The rear end of a rubber track rises to its drive sprocket. This part is the roof over it.

- Datum: the axis of the deck's hinge, seen from the side.
- Sprocket axis: 193 behind, 44 above. The belt's lug tips run 61.7 from it. The belt must stay bare behind and below, where it meets the stairs.
- A wheel on the hinge axis holds the belt down; its radius is 28.
- The deck's rear edge swings round the hinge at a radius of 49.
- The front guard's top is 12 below the datum and begins 43 ahead.
- Two flat side walls, each 1.5 thick and 50 apart inside, hang from this part.
- Hands may rest on it. Rain.
- 1,200 a year.

The roof has to cover the sprocket, pass over the hold-down wheel, and then drop quickly, because the deck's edge swings past close in front.

One strip of 1.5 mm steel DC01 does this. It is 53 mm wide, so it covers the edges of both walls. Over the sprocket it is rolled to 66 mm outside, which leaves 2.8 mm to the lugs. It ends about 20 degrees behind the top, and the belt is bare from there.

Forward it runs straight, falling at 22 degrees, and passes 33 mm from the hinge axis, 5 mm clear of the wheel. Then it bends to 58 degrees, and this steep leg comes nearest to the wheel: 31 mm from the axis, 3 mm clear. Its front end is 47 mm from the hinge, inside the deck's 49, and stops just above the front guard.

Curves in one direction only mean that a laser-cut strip can be rolled and bent without a press tool. It is powder coated after the walls are welded on.

The model, in CadQuery:

```python
"""Guard cap. X runs forward, Y up and Z across, from the middle of its width; the deck's hinge axis is at x = -55, y = 157."""

import math
import cadquery as cq

BEAM_W = 50
DRIVE = (-248, 201)
SHEET = 1.5
CAP_R, CAP_SLOPE, CAP_END, CAP_RUN, CAP_BEND_R, CAP_STEEP, CAP_LEG = 66, 22, 110, 199.4, 14, 58, 41.9


def polar(centre, r, angle):
    return centre[0] + r * math.cos(math.radians(angle)), centre[1] + r * math.sin(math.radians(angle))


CAP_BEND = polar(polar(DRIVE, CAP_RUN, -CAP_SLOPE), CAP_R - CAP_BEND_R, 90 - CAP_SLOPE)


def under_cap(depth):
    """From the cap's front end over its bend and the sprocket to its rear end, so deep under its top.
    Each of the two arcs is given by its start, middle and end."""
    steep, slope = 90 - CAP_STEEP, 90 - CAP_SLOPE
    bend = [polar(CAP_BEND, CAP_BEND_R - depth, a) for a in (steep, (steep + slope) / 2, slope)]
    drive = [polar(DRIVE, CAP_R - depth, a) for a in (slope, (slope + CAP_END) / 2, CAP_END)]
    return [polar(bend[0], CAP_LEG, -CAP_STEEP), *bend, *drive, polar(drive[-1], 3, CAP_END + 90)]


top = under_cap(0)
under = under_cap(SHEET)[::-1]

result = (
    cq.Workplane("XY")
    .moveTo(*top[0])
    .lineTo(*top[1])
    .threePointArc(top[2], top[3])
    .lineTo(*top[4])
    .threePointArc(top[5], top[6])
    .lineTo(*top[7])
    .lineTo(*under[0])
    .lineTo(*under[1])
    .threePointArc(under[2], under[3])
    .lineTo(*under[4])
    .threePointArc(under[5], under[6])
    .lineTo(*under[7])
    .close()
    .extrude(BEAM_W / 2 + SHEET, both=True)
)
```
